Three spare tip adapters, parked without their tubes, need a place on the deck of a laboratory doser, and this part gives it. Each adapter has a shank tapering down from 9.9 mm, 30 mm long, under a flange 17 mm across. The part stands on the flat deck, held by an M6 stud with a 32 mm hand knob on top; from the stud's axis there are 18.7 mm free to the right, 77 mm to the front and 13 mm to the rear, where the deck ends. It carries no load beyond the knob's clamping, but it is wiped with dilute acid and alkali and must come off by hand for washing. The maker needs 300 a year.

A solid block with holes is enough here, and it has no corners that hold liquid underneath. I mill it from PP, which stands up to the acids and alkalis, in two set-ups.

It measures 35 by 88 mm and uses nearly all the free length. The three wells are 10.5 mm across, so the shanks drop in with 0.6 mm of play, and 32 mm deep, so the flange rests on top before the shank touches bottom. At 39 mm height, 7 mm of floor remains. Chamfers to 11.5 mm guide the shanks in.

Two wells lie side by side, 17 mm apart. The flanges there just meet, and the play in the wells lets both sit down. The third well lies 26 mm further forward on the centre line. The knob's rim is about 13 mm from the nearest flange, which leaves room for a finger. A 6.6 mm hole takes the stud straight through.

The part in FreeCAD (millimetres):

```python
"""Tip store."""

import FreeCAD as App
import Part
from FreeCAD import Vector

CLEAR = {2: 2.4, 2.5: 2.9, 3: 3.4, 4: 4.5, 6: 6.6}
STORE_W, STORE_L, STORE_H, STORE_BACK, WELL_D, WELL_DEPTH = 35, 88, 39, 12, 10.5, 32
WELLS = [(-8.5, -37), (8.5, -37), (0, -63)]

store = Part.makeBox(STORE_W, STORE_L, STORE_H, Vector(-STORE_W / 2, STORE_BACK - STORE_L, 0))
store = store.makeFillet(3, [e for e in store.Edges if e.BoundBox.ZLength > STORE_H / 2])

# wells
sink = WELL_D + 1  # countersink or lead-in: diameter
for x, y in WELLS:
    store = store.cut(Part.makeCylinder(WELL_D / 2, WELL_DEPTH + 1, Vector(x, y, STORE_H - WELL_DEPTH)))
    store = store.cut(Part.makeCone(0, sink / 2, sink / 2, Vector(x, y, STORE_H - sink / 2)))

# knob's stud
store = store.cut(Part.makeCylinder(CLEAR[6] / 2, STORE_H + 2, Vector(0, 0, -1)))

result = store
Part.show(result)
```
